- Supports the guardrail of a bridge maintenance walkway.
- Stands on an aluminium box beam 76 mm wide, flush with one side of it. The walkway's floor lies 122 mm below the beam's top.
- Two rails, 38 mm square, meet it at 397 and 929 mm above the beam, on one or more sides.
- The guard must reach at least 1,000 mm over the floor.
- A rib 8 mm thick, 36 mm wide at its foot and 250 mm high, braces it on the beam's top, in most places across the remaining width.
- Load: 890 N sideways at the upper rail.
- The top is closed by a separate cap. Open air, road salt.
- Yearly need: 66.

The post is a cantilever, and its outside size is set by what it meets: 38 mm square matches the rails and leaves 38 mm of beam for the rib. That leaves the wall. I take 4.8 mm 6061-T6 box tube, sawn square, drilled for a 5 mm vent and welded.

The hardest place is where the rib ends: 890 x (929 - 250) / 6,290 = 96 MPa. That is more than the 66 I like beside a weld, but under the softened yield of about 110. The rails pass part of the push to neighbouring posts. I accept this as a weak spot, since a larger tube would no longer match the rails and would narrow the rib: one of 50 mm leaves it 26.

At 948 mm long, the post ends flush with the upper rail's top, 1,070 mm over the floor.

The vent is also the post's only drain, so it lies 15 mm from the foot, just clear of the weld. About 12 mm of water can still stand under it; with the hole 60 mm up, about 57 mm of salt water could stand in the foot and freeze. The rib is welded to the middle of a face and would close a hole there, so the post is welded on with the hole in a face beside the rib's. As it is square, it can be turned to suit each place.

The model, in FreeCAD:

```python
"""Guard post, drawn lying along X: its foot, on the beam's top, is at x = 0, and its vent is in the face toward -Z. The rib goes on a face toward +Y or -Y."""

import FreeCAD as App
import Part
from FreeCAD import Vector

TUBE, LIGHT, BEAM_H = 76, 38, 203
POST = (LIGHT, LIGHT, 4.8)  # width, depth, wall
VENT = 5
VENT_AT = 15  # from the foot, just clear of its weld, so that the vent drains the post
RAIL_H = 1070
MESH_T = 5
FLOOR_Z = TUBE + MESH_T
GUARD_TOP = FLOOR_Z + RAIL_H
UP = Vector(0, 0, 1)

length = GUARD_TOP - BEAM_H

w, h, wall = POST
tube = Part.makeBox(length, w, h, Vector(0, -w / 2, -h / 2))
bore = Part.makeBox(length + 2 * w, w - 2 * wall, h - 2 * wall, Vector(-w, -w / 2 + wall, -h / 2 + wall))
tube = tube.cut(bore)
tube = tube.cut(Part.makeCylinder(VENT / 2, wall, Vector(VENT_AT, 0, -h / 2), UP))

result = tube
Part.show(result)
```
